Three motors stick out of the back of a robot's forearm, and the forearm is too heavy at the front. One part should cover the motors and balance the arm.

Datum: the elbow axis and the forearm's middle plane; x rearwards, y across, z up.
- It must add about 1.2 kN·m of balancing moment about the elbow.
- Motors: x 255 to 515, y ±131, z −175 to 96. They shed heat, and their leads need room.
- The arm casting offers two horns, x 134 to 214 and 112 mm wide: one seat faces up at z = 190, the other down at z = −186. Each has three M12 threads, at x = 150, y = ±35 and at x = 195, y = 0.
- On the +y side the link arm sweeps past, at y = 150 near the elbow and y = 175 from 520 mm outwards.
- A hoist must be able to lift it off for motor repairs.
- Slurry and hosing. 300 a year.

Balance wants mass far back, so the cover itself is the weight. Cast iron is the cheapest way to buy it. The walls are 19 mm at the front and grow to 48 mm at the rear, which ends at x = 836. I estimate 235 kg about 0.62 m behind the elbow: 235 × 9.81 × 0.62 = 1430 N·m, or 1.4 kN·m. That is 0.2 more than asked, and the front is still the heavier end; the first casting must be weighed.

A core forms the hollow, 276 mm wide at most, so the motors have 7 mm on each side. Both flanks are scooped open round them, and five slots in the rear wall let air through. Without a drain, slurry stands in the hollow about 40 mm deep when the forearm is level. So two 20 mm holes go through its floor on the middle plane: one at x = 420, where the floor is lowest, and one at x = 770, for when the rear hangs down. The +y flank is cut back to y = 147 near the elbow and 171 further out, for the link arm. That leaves only 3 to 4 mm between two rough castings, which their tolerances can use up, so wherever this flank is cast proud of these sizes, it is ground down to them before the cowl goes on. Near the elbow the wall beside the hollow is then 9 mm, not 19. Grinding alone doesn't keep the gap, as only the screws place the cowl sideways. They have 0.75 mm of play all round, 38 mm from the middle of their pattern, so at x = 750 the cowl can swing 0.75 / 38 × 585 = 11.5 mm to either side. It must be set straight along the arm before they are tightened, and the gap then checked through a slow sweep: at least 2 mm must be left everywhere. Where a proud link arm leaves less, up to 2 mm more is ground off this flank. Near the elbow that makes room for a link arm 3 mm proud, as 3 − 3 + 2 = 2 mm, and leaves 7 mm of wall.

Two solid pads grip the horns, each with three M12 screws. The seats are milled 0.25 mm wider apart than the horns, so the cowl slides on and the screws draw the lower pad up. Four M8 threads in the rear wall take swivel lifting points, each on a spot ground flat; a sling must carry the front. The hoist pulls across these threads, so each point must be rated for 300 kg sideways. Plain M8 eyebolts must not be used: they are good for 140 kg, and only along the thread.

The model, in FreeCAD:

```python
"""Cowl."""

import math

import FreeCAD as App
import Part
from FreeCAD import Vector


def polar(radius, angle, centre=(0, 0)):
    return centre[0] + radius * math.cos(math.radians(angle)), centre[1] + radius * math.sin(math.radians(angle))


def corners(u0, u1, v0, v1):
    return [(u0, v0), (u1, v0), (u1, v1), (u0, v1)]


CLEAR = {3: 3.4, 4: 4.5, 5: 5.5, 6: 6.6, 8: 9, 10: 11, 12: 13.5, 16: 17.5}
STOCK = 4  # on the machined faces of castings
HORN_SEATS = (-186, 190)
HORN_TIP = 114
HORN_BOLTS = [(150, -35), (150, 35), (195, 0)]
COWL_ROWS = [(HORN_TIP, 104, -216, 236, 3.4), (260, 162, -238, 276, 3.8), (420, 182, -250, 310, 3.8), (600, 182, -260, 336, 3.5), (750, 176, -264, 342, 3)]
COWL_END, COWL_EDGE, COWL_WALL, COWL_FRONT_WALL, COWL_MID, COWL_CHEEK = 836, 60, 48, 19, 30, 138
NOTCH = [(100, 192), (220, 190), (330, 168), (445, 120), (500, 37), (440, -70), (350, -140), (250, -184), (100, -188)]
SCOOP = [(100, 262), (250, 250), (400, 220), (585, 160), (662, 55), (590, -58), (450, -140), (280, -210), (100, -245)]
HORN_BOLT_FACES = (HORN_SEATS[0] - 18, HORN_SEATS[1] + 28)
HORN_PAD, HORN_PAD_CORNER = corners(HORN_TIP + 10, 206, -46, 46), 8  # both bolt pads run on into the shell
HORN_PLAY = 0.25  # the cowl slides on along the arm's upper horn, and the screws then draw the cowl's lower pad up


def prism(axis, a, b, core, radius):
    """All that lies within radius of a line or a counterclockwise polygon, from a to b along x or z."""
    up = Vector(1, 0, 0) if axis == "x" else Vector(0, 0, 1)
    points = [Vector(a, u, v) if axis == "x" else Vector(u, v, a) for u, v in core]
    ends = points[1:] + points[:1]
    ways = [(q - p).normalize() for p, q in zip(points, ends)]
    edges = []
    for p, q, way, after in zip(points, ends, ways, ways[1:] + ways[:1]):
        out, turned = way.cross(up) * radius, after.cross(up) * radius
        middle = (way - after).normalize() * radius
        edges.append(Part.LineSegment(p + out, q + out).toShape())
        edges.append(Part.Arc(q + out, q + middle, q + turned).toShape())
    return Part.Face(Part.Wire(edges)).extrude(up * (b - a))


def barrels(a, b, d, spots):
    """Upright cylinders from a to b."""
    return [Part.makeCylinder(d / 2, b - a, Vector(x, y, a)) for x, y in spots]


def spline(points, start, end):
    """The cubic spline through points at parameters 0, 1, 2..., with these derivatives at its ends."""
    last = len(points) - 1
    sums, ratios = [points[0] + start * (1 / 3)], [0]
    for i in range(1, last):
        before, after = 3 if i == 1 else 2, 3 if i == last - 1 else 2
        pivot = 12 - before - after - before * ratios[-1]
        sums.append((points[i] * 12 - sums[-1] * before) * (1 / pivot))
        ratios.append(after / pivot)
    poles = [points[-1], points[-1] - end * (1 / 3)]
    for total, ratio in zip(reversed(sums), reversed(ratios)):
        poles.append(total - poles[-1] * ratio)
    poles.append(points[0])
    curve = Part.BSplineCurve()
    curve.buildFromPolesMultsKnots(poles[::-1], [4] + [1] * (last - 1) + [4], [float(i) for i in range(last + 1)], False, 3)
    return curve.toShape()


def section(x, y0, y1, z0, z1, above, below, mid):
    """An outline across x, widest at height mid, from where both halves have 2 degrees of draft. Fullness 2 is an ellipse."""
    y, half, edges = (y0 + y1) / 2, (y1 - y0) / 2, []
    for high, power in ((z1 - mid, above), (z0 - mid, below)):
        lean, fine = math.tan(math.radians(2)) * abs(high), []
        for k in range(201):
            cos, rise = math.cos(k * math.pi / 200), math.sin(k * math.pi / 200) ** (2 / power) if 0 < k < 200 else 0
            fine.append(Vector(x, y + (half - lean * rise) * math.copysign(abs(cos) ** (2 / power), cos), mid + high * rise))
        run = [0]
        for a, b in zip(fine, fine[1:]):
            run.append(run[-1] + (b - a).Length)
        points = [fine[0]]
        for k in range(1, 16):
            i = next(i for i, s in enumerate(run) if s > run[-1] * k / 16) - 1
            points.append(fine[i] + (fine[i + 1] - fine[i]) * ((run[-1] * k / 16 - run[i]) / (run[i + 1] - run[i])))
        ways = [Vector(0, -lean, way * high).normalize() * min(run[-1] / 16, abs(high)) for way in (1, -1)]
        edges.append(spline([*points, fine[-1]], *ways))
    return Part.Wire(edges)


def body(rows, count=16):
    """A smooth solid through rows (x, y0, y1, z0, z1, fullness above, fullness below, mid), lofted at even steps."""
    spans = [math.hypot(b[0] - a[0], max(abs(v - u) for u, v in zip(a[1:5], b[1:5]))) for a, b in zip(rows, rows[1:])]
    rates = [[(v - u) / h for u, v in zip(a, b)] for a, b, h in zip(rows, rows[1:], spans)]
    slopes = [rates[0], *([2 * p * q / (p + q) if p * q > 0 else 0 for p, q in zip(a, b)] for a, b in zip(rates, rates[1:])), rates[-1]]
    wires = []
    for i in range(count):
        s, k = i * sum(spans) / (count - 1), 0
        while k < len(spans) - 1 and s > spans[k]:
            s, k = s - spans[k], k + 1
        t, h = s / spans[k], spans[k]
        row = [(1 + 2 * t) * (1 - t) ** 2 * a + t * (1 - t) ** 2 * h * p + t * t * (3 - 2 * t) * b + t * t * (t - 1) * h * q
               for a, b, p, q in zip(rows[k], rows[k + 1], slopes[k], slopes[k + 1])]
        wires.append(section(*row))
    return Part.makeLoft(wires, True, False, False, 8)


def curved_outline(y, outline):
    """A wire across y, bounded by a spline and by a straight line back to its start."""
    points = [Vector(x, y, z) for x, z in outline]
    curve = Part.BSplineCurve()
    curve.interpolate(points)
    return Part.Wire([curve.toShape(), Part.LineSegment(points[-1], points[0]).toShape()])


def cowl_body(wall=0):
    x, half, z0, z1, n = COWL_ROWS[-1]
    edge = COWL_EDGE - wall
    rows = [(row[0] - 2 * bool(wall) * (k == 0), *row[1:], min(wall, COWL_FRONT_WALL) if k < 3 else wall) for k, row in enumerate(COWL_ROWS)]
    rows += [(COWL_END - COWL_EDGE + dx, half, z0, z1, n, COWL_EDGE - dz) for dz, dx in (polar(edge, a) for a in (15, 35, 55, 75))]
    reach = COWL_END - wall - rows[-1][0]
    rows[-1] = (rows[-1][0] + reach, *rows[-1][1:])
    return body([(x, less - half, half - less, z0 + less, z1 - less, n, n, COWL_MID) for x, half, z0, z1, n, less in rows], count=26)


def cowl_room():
    cheeks = Part.makeBox(COWL_END, 2 * COWL_CHEEK, 800, Vector(0, -COWL_CHEEK, -400))
    return cowl_body(COWL_WALL).common(cheeks).cut(prism("z", -400, 400, HORN_PAD, HORN_PAD_CORNER))


def cowl_casting():
    part = cowl_body().cut(cowl_room())
    outlines = ((-186, SCOOP), (-COWL_CHEEK - 6, NOTCH), (COWL_CHEEK + 6, NOTCH), (186, SCOOP))
    part = part.cut(Part.makeLoft([curved_outline(y, outline) for y, outline in outlines], True, True))
    # lets the link arm pass; ground down to this where it is cast proud
    part = part.cut(Part.makeCone(415, 520, 171 - 147, Vector(0, 147, 0), Vector(0, 1, 0)))
    part = part.cut(Part.makeCylinder(900, 200 - 171, Vector(0, 171, 0), Vector(0, 1, 0)))
    part = part.fuse(prism("z", HORN_SEATS[1] - STOCK, HORN_BOLT_FACES[1], HORN_PAD, HORN_PAD_CORNER))
    part = part.fuse(prism("z", HORN_BOLT_FACES[0], HORN_SEATS[0] + STOCK, HORN_PAD, HORN_PAD_CORNER))
    part = part.removeSplitter()
    tools = barrels(HORN_BOLT_FACES[1], 300, 26, HORN_BOLTS) + barrels(-300, HORN_BOLT_FACES[0], 26, HORN_BOLTS)
    for k in range(-2, 3):  # vents behind the motors
        tools.append(prism("x", COWL_END - COWL_WALL - 10, COWL_END + 5, [(-55, COWL_MID + 50 * k), (55, COWL_MID + 50 * k)], 11))
    for tool in tools:
        part = part.cut(tool)
    return part


part = cowl_casting()

# horn seats
part = part.cut(prism("x", HORN_TIP, 216, corners(-75, 75, HORN_SEATS[0] + 12 - HORN_PLAY, HORN_SEATS[1] - 12), 12))

# upper bolts and lower bolts
holes = barrels(HORN_BOLT_FACES[1] - 34, HORN_BOLT_FACES[1], CLEAR[12], HORN_BOLTS)
holes += barrels(HORN_BOLT_FACES[0], HORN_BOLT_FACES[0] + 24, CLEAR[12], HORN_BOLTS)

# drain holes, through the hollow's floor, where it is lowest and at the rear
drain = COWL_ROWS[-1][2] - 1
holes += barrels(drain, drain + COWL_WALL + 12, 20, [(420, 0), (770, 0)])

# lifting holes
for y, z in corners(-70, 70, COWL_MID - 150, COWL_MID + 150):
    holes.append(Part.makeCylinder(8 / 2, COWL_WALL, Vector(COWL_END - COWL_WALL, y, z), Vector(1, 0, 0)))

for hole in holes:
    part = part.cut(hole)

result = part.removeSplitter()
Part.show(result)
```
